Each pallet of the laser cutter rolls on eight wheels, and each wheel needs a fixed axle on the pallet's side tube.

The tube is 60 mm wide with 5 mm walls and has a 20.2 mm hole through both. Distances are from its outer face. The wheel turns on two sealed ball bearings, 20 x 42 x 12 mm, pressed into it flush with its two faces, 36 mm apart. The inner rings measure 27 mm outside. The wheel must not rub on the tube, yet must come off for a bearing change.

The track carries the wheel about 26 mm out. Worst load is 4.1 kN, when the pallet rocks on four wheels. A guard passes 52 mm out, and on the inside the slats begin 25 mm past the tube. Slag dust, no lubrication. 960 a year.

I let the axle go through both walls of the tube, so that the wheel's moment becomes a pair of forces 55 mm apart instead of bending one 5 mm wall. It is welded there, which calls for a weldable steel. S355 also has the strength: at the tube's face 4100 x 26 / 785 = 136 MPa on a 20 mm diameter.

The piece is turned from bar in two set-ups, 108 mm long. Its shank reaches 3 mm past the inner wall for the weld. A collar, 26 mm in diameter and 4 mm wide, holds the wheel off the tube and touches only the inner ring.

The bearing seat is 19.99 mm, so the rings slide on by hand, since the press fit is in the wheel. A groove for a standard 20 mm circlip lies 40 mm out, right behind the wheel. The axle ends at 45 mm, 7 mm inside the guard.

The model, in build123d:

```python
"""Wheel axle. The bearings are pressed into the wheel, which turns; their inner rings slide on, between collar and circlip."""

import math
from collections import namedtuple
from build123d import *

Tube = namedtuple("Tube", "w h wall")  # outside corners are 2 x wall
PALLET_SIDE = Tube(60, 80, 5)
WHEEL_WIDTH = 36
AXLE_COLLAR = 4


def bend_of(before, corner, after, radius):
    """Start, middle and end of the arc that rounds a corner."""
    a, b = (before - corner).normalized(), (after - corner).normalized()
    half = math.radians(a.get_angle(b)) / 2
    return [corner + a * (radius / math.tan(half)), corner + (a + b).normalized() * (radius / math.sin(half) - radius), corner + b * (radius / math.tan(half))]


def outline(*corners):
    """A sketch through corners (u, v), or (u, v, radius) where they are round."""
    points = [Vector(c[0], c[1]) for c in corners]
    runs = [bend_of(points[k - 1], points[k], points[(k + 1) % len(points)], c[2]) if len(c) > 2 and c[2] else [points[k]] for k, c in enumerate(corners)]
    with BuildSketch() as sketch:
        with BuildLine():
            for last, run in zip(runs[-1:] + runs, runs):
                if (run[0] - last[-1]).length > 1e-6:
                    Line(last[-1], run[0])
                if len(run) > 1:
                    ThreePointArc(*run)
        make_face()
    return sketch.sketch


def turned(*corners):
    """Revolves a profile of (diameter, z) about the z axis."""
    revolve(Plane.XZ * outline(*[(c[0] / 2, *c[1:]) for c in corners]), Axis.Z)


G6 = 19.99

clip, end = AXLE_COLLAR + WHEEL_WIDTH, -PALLET_SIDE.w - 3
with BuildPart() as part:
    turned((0, end), (18, end), (20, end + 1), (20, 0), (26, 0), (26, AXLE_COLLAR), (G6, AXLE_COLLAR), (G6, clip), (19, clip), (19, clip + 1.3), (G6, clip + 1.3),
           (G6, clip + 4), (18, clip + 5), (0, clip + 5))  # DIN 471 groove

result = part.part
```
